Lower body of a 108 g quadcopter: it houses the electronics and lands on the ground. Datum: craft centre at ground level, y aft, z up, mm.

A plate covers it at z 21, with M2 screws at (±27,0), (0,-36.5), (±7.9,41) and pin holes, 1.6 and 1.8, at (±25.1,2.3). The guard bolts up against z 13.7 with M2 screws at (±27,0), (0,-36.5), (0,30.5), and continues the side arms from x 36.

Propellers, 50.8 across, turn at (±30.75,±30.75), z 7 to 12. A 30 x 30 video module lies cornerwise at z 4.9, M1.6 holes 18.03 from centre, USB socket underneath facing rear right. The flight board has a 6 x 2.6 plug toward each motor, from z 15.9, 5.8 off the diagonal, with three 0.9 wires. A 10 x 10 receiver sits at y 39.6; 3.4 antennas leave rearward at (±5.7,47,16.6). Heat: 5.5 W in hover. 12,000 yearly.

The propellers decide the plan. Their discs begin 18.1 mm from the centre along the diagonals, so the tub is a diamond with flats at 16.8 mm, drawing in by 2 degrees toward the belly. The module just fits, with under 0.2 mm a side.

I mould it in PC-ABS, tough enough for landings, with 1.1 mm walls. Four stepped feet hold the belly 3.4 mm off the ground. Heat leaves through seven slots under the module and vents in the sides.

Side horns and front and rear keels stay above the blades and carry the screw posts, which take brass inserts. A trough runs toward each motor, with a 2.8 mm channel for three wires side by side. Beside it a window opens from z 14 up, so the plug can be pulled without opening the hull. A notch in the belly admits the USB plug.

The inside is formed from above. Three slides form the vents and the two antenna tubes at the tail.

The model, in CadQuery:

```python
"""Hull."""

import math
import cadquery as cq

PLATE_Z, PLATE_T = 21, 2
DECK = PLATE_Z + PLATE_T
DRAFT, SHUT_OFF = 1, 3  # on walls, and where the halves of a mould meet in an opening
MOTORS = {"front left": (1, -1), "rear left": (1, 1), "rear right": (-1, 1), "front right": (-1, -1)}
WING_POST, FRONT_POST, REAR_POST = 27, -36.5, 30.5
POSTS = [(WING_POST, 0), (-WING_POST, 0), (0, FRONT_POST), (0, REAR_POST)]
TAIL_SCREW = (7.9, 41)
KEEL_SCREWS = [POSTS[2], *((side * TAIL_SCREW[0], TAIL_SCREW[1]) for side in (1, -1))]
PLATE_POSTS = [*POSTS[:2], *KEEL_SCREWS]  # the hull's posts that the plate is screwed to; the guard is screwed to POSTS
M2_CLEAR = 2.2
INSERT_D, INSERT_L = 3, 3  # heat-set insert M2 x 3
SMALL_INSERT_D, SMALL_INSERT_L, SMALL_THREAD = 2.6, 2.5, 1.6  # heat-set insert M1.6 x 2.5
PIN = (25.1, 2.3)
PIN_D = 1.45
PIN_L = 0.9
PINS = [(side * PIN[0], PIN[1]) for side in (1, -1)]
WING_EDGE = [(13.6, 9.9), (14.2, 8.4), (22, 4.7), (30.3, 3.3)]
FORK_Y = -39.6
STUB_BEVEL = 0.9
KEEL_Z = 13.7  # where the hull sits on the guard
SIDE_LOBE, END_LOBE = 23.4, 26
HORN_ROWS = [(22.4, DECK), (32.2, DECK), (36.4, 17.3), (38, 16.1)]  # radius, top
SEAM = [(29.6, KEEL_Z), (34.5, 11.9), (37.3, 19.9)]
SEAM_GAP = 0.2
HULL_Z, HULL_WALL, HULL_DRAFT = 3.4, 1.1, 2
HULL_PLAN = [(4.2, -END_LOBE), (6.7, -17.1), (17.1, -6.7), (SIDE_LOBE, -4.5)]
KEEL_HALF, TAIL_Y = 3.8, 47
TAIL_PLAN = [(4.2, 24), (5.7, 28), (5.7, 32), (10.5, 39.5), (10.5, 42.6), (8.6, 44.6), (8.6, TAIL_Y)]
TAIL_ROOM = [(3.1, END_LOBE - 4), (3.1, 24), (4.6, 28), (4.6, 32.3), (5.3, 33.4), (5.3, 42), (6.2, 43.1), (7.6, 43.8), (7.6, TAIL_Y - 2)]
FOOT_ROOT, FOOT_HALVES, SOLE_H, SOLE_STEP = 15.5, (4.5, 3.6), 0.5, 0.7
NOTCH_H, NOTCH_IN = 0.45, 2.4  # in the belly's edge, under the vents
HORN_HALF, POST_D = 3.35, 5.4
TROUGH_HALF, TROUGH_Z, TROUGH_END, TROUGH_FLOOR, TROUGH_WALL = 2.3, 18.8, 37, 1, 0.9
TROUGH_ROOT, TROUGH_MOUTH, TROUGH_SLIT = 18, 27, (25, 33, 0.4)  # from root to mouth one side is open, where the wires come in from their plug
VENTS = [(17.4, 1.3), (14.1, 1.9), (10.6, 1.9)]  # middle in y, width
VENT_Z, VENT_H = 7.7, 1.3
WINDOW, WINDOW_Z = [(13.9, TROUGH_HALF), (16.2, 12.7), (19.4, 9.5), (19.4, TROUGH_HALF)], 14  # for a motor's plug: along and beside its diagonal
USB_SHELL, USB_DEPTH, USB_BODY = (8.9, 3.2), 7.3, (12.35, 6.5)  # USB-C: the receptacle, and the largest body of a plug
VIDEO_PORT_TURN = 135  # the video module's socket looks out under the rear right propeller
ANTENNA_X = 5.7
ANTENNA_Z = 16.6
ANTENNA_D = 3.4
SEAT_D, SEAT_L = 5.5, 3.4  # the tubes behind the tail that the antennas are glued in
ANTENNA_SEATS = [cq.Location((side * ANTENNA_X, TAIL_Y, ANTENNA_Z), (1, 0, 0), -90) for side in (1, -1)]
STACK_SIDE, STACK_HOLES, STACK_TURN = 30, 25.5, 45  # whoop pattern 25.5 x 25.5
STACK_R = STACK_HOLES / math.sqrt(2)
VIDEO_Z = 4.9


def tan(degrees):
    return math.tan(math.radians(degrees))


def both(half):
    """A whole outline from its half on +x."""
    return [*half, *((-x, y) for x, y in reversed(half) if x)]


def flanks(half):
    """A whole outline from its half on +y."""
    return [*((x, -y) for x, y in half), *reversed(half)]


def oblong(x0, x1, y0, y1):
    return [(x0, y0), (x1, y0), (x1, y1), (x0, y1)]


def outline(points, z, inset=0):
    """The corners of an outline at height z, drawn in by inset."""
    area = sum(a[0] * b[1] - b[0] * a[1] for a, b in zip(points, [*points[1:], points[0]]))
    corners = [cq.Vector(x, y, z) for x, y in (points if area > 0 else points[::-1])]
    inward = [cq.Vector(0, 0, 1).cross(b - a).normalized() for a, b in zip(corners, corners[1:] + corners[:1])]
    return [p + (m + n) * (inset / (1 + m.dot(n))) for p, m, n in zip(corners, inward[-1:] + inward[:-1], inward)]


def drafted(points, z0, z1, angle=DRAFT, inset=0):
    """An outline at z0, extruded to z1; its walls lean in by angle."""
    base = outline(points, z0, inset)
    end = outline(points, z1, inset + abs(z1 - z0) * tan(angle))
    walls = zip(base, base[1:] + base[:1], end[1:] + end[:1], end)
    faces = [cq.Face.makeFromWires(cq.Wire.makePolygon(list(loop), close=True)) for loop in (base, end, *walls)]
    return cq.Workplane(obj=cq.Solid.makeSolid(cq.Shell.makeShell(faces)))


def peg(d, z0, z1, angle=DRAFT / 2):
    """A round boss or core pin, d across at z0 and narrower toward z1."""
    return (
        cq.Workplane("XZ")
        .polyline([(0, z0), (d / 2, z0), (d / 2 - abs(z1 - z0) * tan(angle), z1), (0, z1)])
        .close()
        .revolve(360, (0, 0, 0), (0, 1, 0))
    )


def set_pin(z):
    """A pin with a lead-in that stands up from a face at z."""
    return cq.Workplane(origin=(0, 0, z)).circle(PIN_D / 2).extrude(PIN_L).edges(">Z").chamfer(0.3)


def diagonal(points, sx=1, sy=1):
    """Points along and beside a motor's diagonal, as x and y; beside is toward the side horn."""
    return [(sx * (along + beside) / math.sqrt(2), sy * (along - beside) / math.sqrt(2)) for along, beside in points]


def arm(rows, z0, half, lean):
    """An arm along x through rows of (radius, top), with bevelled shoulders; lean is its sides' draft."""
    def section(r, top):
        wide = half - (top - STUB_BEVEL - z0) * tan(lean)
        points = both([(half, z0), (wide, top - STUB_BEVEL), (wide - STUB_BEVEL, top)])
        return cq.Wire.makePolygon([cq.Vector(r, y, z) for y, z in points], close=True)
    return cq.Workplane(obj=cq.Solid.makeLoft([section(*row) for row in rows], True))


def hull_plan():
    return both([*HULL_PLAN, *((x, -y) for x, y in reversed(HULL_PLAN))])


def hull_tub(wall=0):
    """The diamond-shaped tub between the propellers, or with wall the room in it."""
    tub = drafted(hull_plan(), PLATE_Z, HULL_Z + wall, HULL_DRAFT, wall)
    return tub.edges("<Z").chamfer(0.3 if wall else 1)


def hull_horn():
    """The side horn that carries the screw post at x 27 and meets the guard's arm, along x."""
    seam = [(SEAM[0][0] + 0.2, KEEL_Z), (SEAM[1][0] - SEAM_GAP, SEAM[1][1] + 0.2), (SEAM[2][0] - SEAM_GAP, SEAM[2][1])]
    tip = WING_EDGE[-1][0] + SEAM_GAP
    profile = (
        cq.Workplane("XZ")
        .polyline([(20, KEEL_Z), *seam, (seam[-1][0], 25), (tip, 25), (tip, PLATE_Z), (20, PLATE_Z)])
        .close()
        .extrude(5, both=True)
    )
    core = (
        cq.Workplane("XZ")
        .polyline([(25, 10), (25, 19.8), (33, 19.8), (35, 17), (35, 10)])
        .close()
        .extrude(5, both=True)
        .intersect(drafted(oblong(WING_POST + 2.8, 33.4, -2.3, 2.3), 11, DECK))
    )
    return (
        arm(HORN_ROWS, 11, HORN_HALF, -DRAFT)
        .intersect(profile)
        .union(drafted(flanks([(SIDE_LOBE - 1, 4.3), (WING_POST + 0.6, 4), (WING_POST + 2, 3)]), PLATE_Z, KEEL_Z))
        .cut(core)  # cored from below
    )


def hull_rooms():
    """The hollows of the front keel, the tail and the horns' roots."""
    inner = KEEL_HALF - HULL_WALL
    return [drafted(oblong(-inner, inner, FRONT_POST + POST_D / 2, -END_LOBE + 3), PLATE_Z, KEEL_Z + HULL_WALL),
            drafted(both(TAIL_ROOM), PLATE_Z, KEEL_Z + HULL_WALL),
            *(drafted(oblong(side * 20, side * (WING_POST - POST_D / 2), -3.1, 3.1), PLATE_Z, KEEL_Z + HULL_WALL) for side in (1, -1))]


def hull_windows():
    """The openings beside the troughs, through which the motors are plugged in."""
    return [drafted(diagonal(WINDOW, sx, sy), PLATE_Z, WINDOW_Z, SHUT_OFF) for sx, sy in MOTORS.values()]


def hull_video_port():
    """The notch in the belly for the video module's socket and, outside it, for a plug's body."""
    edge, shell, body = STACK_SIDE / 2, USB_SHELL[0] / 2 + 0.5, USB_BODY[0] / 2 + 0.5
    return (
        drafted(oblong(edge - USB_DEPTH - 0.5, edge, -shell, shell), HULL_Z - 1, VIDEO_Z, SHUT_OFF)
        .union(drafted(oblong(edge - 0.6, edge + 3, -body, body), HULL_Z - 1, VIDEO_Z + (USB_BODY[1] - USB_SHELL[1]) / 2 + 0.3, SHUT_OFF))
        .rotate((0, 0, 0), (0, 0, 1), VIDEO_PORT_TURN)
    )


def hull_trough(sx, sy):
    """A motor's wires lie between the trough and the plate; pressed down, its free end lets them in from the side."""
    inner, (slit_from, slit_to, slit) = TROUGH_HALF - TROUGH_WALL, TROUGH_SLIT
    channel = [(TROUGH_ROOT, -inner), (TROUGH_END + 1, -inner), (TROUGH_END + 1, inner), (TROUGH_MOUTH + 1, inner), (TROUGH_MOUTH - 1, TROUGH_HALF + 1), (TROUGH_ROOT, TROUGH_HALF + 1)]

    def block(points, z, height):
        return cq.Workplane(origin=(0, 0, z)).polyline(diagonal(points, sx, sy)).close().extrude(height)
    return (
        block(oblong(16, TROUGH_END, -TROUGH_HALF, TROUGH_HALF), TROUGH_Z, PLATE_Z - TROUGH_Z)
        .cut(block(channel, TROUGH_Z + TROUGH_FLOOR, 2))
        .cut(block(oblong(slit_from, slit_to, -TROUGH_HALF - 1, TROUGH_HALF + 1), PLATE_Z - slit, 1))
    )


def hull_ports():
    """Openings that the side cores form, by the way these draw."""
    def vents(side, ends):
        slots = cq.Workplane("YZ", origin=(side * 20, 0, 0))
        for y, wide in VENTS:
            slots = slots.pushPoints([(end * y, VENT_Z) for end in ends]).rect(wide, VENT_H).extrude(-side * 17)
        return slots
    bore = peg(ANTENNA_D + 0.15, SEAT_L, -2.6).val()
    left, right = (cq.Workplane(obj=bore.moved(seat)) for seat in ANTENNA_SEATS)
    return {"+X": vents(1, (1, -1)), "-X": vents(-1, (-1,)), "+Y": left.union(right)}


def hull_notches():
    """A shallow notch in the belly's edge under each of the inner vents."""
    (x0, y0), (x1, y1) = HULL_PLAN[1:3]
    notches = []
    for sx, sy in ((1, 1), (1, -1), (-1, -1)):
        for y, wide in VENTS[1:]:
            x = x0 + (x1 - x0) * (-y - y0) / (y1 - y0)
            notches.append(
                cq.Workplane()
                .box(2 * NOTCH_IN, wide * math.sqrt(2), NOTCH_H, centered=(True, True, False))
                .rotate((0, 0, 0), (0, 0, 1), 45 * sx * sy)
                .translate((sx * x, sy * y, HULL_Z))
            )
    return notches


def hull_foot(end):
    """A foot along x, with a stepped sole."""
    plan = flanks([(FOOT_ROOT, FOOT_HALVES[0]), (end, FOOT_HALVES[1])])
    return drafted(plan, HULL_Z + 1, SOLE_H, 5).union(drafted(plan, SOLE_H, 0, 10, SOLE_STEP + 0.3))


def make_hull():
    hull = hull_tub()
    horn, side_foot, end_foot = hull_horn(), hull_foot(SIDE_LOBE - 0.8), hull_foot(END_LOBE - 1.1)
    for turn in (0, 180):
        hull = hull.union(horn.rotate((0, 0, 0), (0, 0, 1), turn))
        hull = hull.union(side_foot.rotate((0, 0, 0), (0, 0, 1), turn))
        hull = hull.union(end_foot.rotate((0, 0, 0), (0, 0, 1), turn + 90))
    hull = hull.union(drafted(oblong(-KEEL_HALF, KEEL_HALF, FORK_Y, -END_LOBE + 1), PLATE_Z, KEEL_Z))
    hull = hull.union(drafted(both(TAIL_PLAN), PLATE_Z, KEEL_Z))
    for seat in ANTENNA_SEATS:
        hull = hull.union(cq.Workplane(obj=peg(SEAT_D, -0.5, SEAT_L).val().moved(seat)))
    for motor in MOTORS.values():
        hull = hull.union(hull_trough(*motor))
    for room in [hull_tub(HULL_WALL), *hull_rooms(), *hull_windows(), hull_video_port()]:
        hull = hull.cut(room)
    for x, y in PINS:
        hull = hull.union(set_pin(PLATE_Z).translate((x, y, 0)))
    hull = hull.union(peg(POST_D + 0.2, KEEL_Z + 0.5, (KEEL_Z + PLATE_Z) / 2, DRAFT).translate((0, REAR_POST, 0)))

    # bosses of the stack
    stack = [(STACK_R, 0), (0, STACK_R), (-STACK_R, 0), (0, -STACK_R)]
    for x, y in stack:
        hull = hull.union(peg(4.8, HULL_Z + 0.5, VIDEO_Z).translate((x, y, 0)))
    hull = (
        hull.copyWorkplane(cq.Workplane(origin=(0, 0, VIDEO_Z)))
        .pushPoints(stack)
        .cskHole(SMALL_INSERT_D, SMALL_INSERT_D + 0.6, 90, SMALL_INSERT_L)
    )
    for x, y in stack:
        hull = hull.cut(peg(SMALL_THREAD + 0.3, VIDEO_Z, 1.4).translate((x, y, 0)))
    for turn in (90, 270):
        hollow = drafted(oblong(STACK_R + 2.6, END_LOBE - 2.4, -2.4, 2.4), HULL_Z + HULL_WALL, HULL_WALL + SOLE_H, 5)
        hull = hull.cut(hollow.rotate((0, 0, 0), (0, 0, 1), turn))

    # cooling slots under the video module
    hull = hull.cut(
        cq.Workplane(origin=(0, 0, HULL_Z))
        .transformed(rotate=(0, 0, STACK_TURN))
        .rarray(3.6, 1, 7, 1)
        .slot2D(12, 2, 90)
        .extrude(HULL_WALL)
    )

    # seats of the inserts
    hull = (
        hull.copyWorkplane(cq.Workplane(origin=(0, 0, PLATE_Z)))
        .pushPoints(PLATE_POSTS)
        .cskHole(INSERT_D, INSERT_D + 0.6, 90, INSERT_L)
    )
    hull = (
        hull.copyWorkplane(cq.Workplane(cq.Plane((0, 0, KEEL_Z), (1, 0, 0), (0, 0, -1))))
        .pushPoints([(x, -y) for x, y in POSTS])
        .cskHole(INSERT_D, INSERT_D + 0.6, 90, INSERT_L)
    )
    middle = (KEEL_Z + PLATE_Z) / 2
    for posts, z in ((PLATE_POSTS, PLATE_Z - INSERT_L), (POSTS, KEEL_Z + INSERT_L)):
        for x, y in posts:
            hull = hull.cut(peg(M2_CLEAR + 0.2, z, middle, 5).translate((x, y, 0)))

    for opening in [*hull_notches(), *hull_ports().values()]:
        hull = hull.cut(opening)
    return hull


result = make_hull()
```
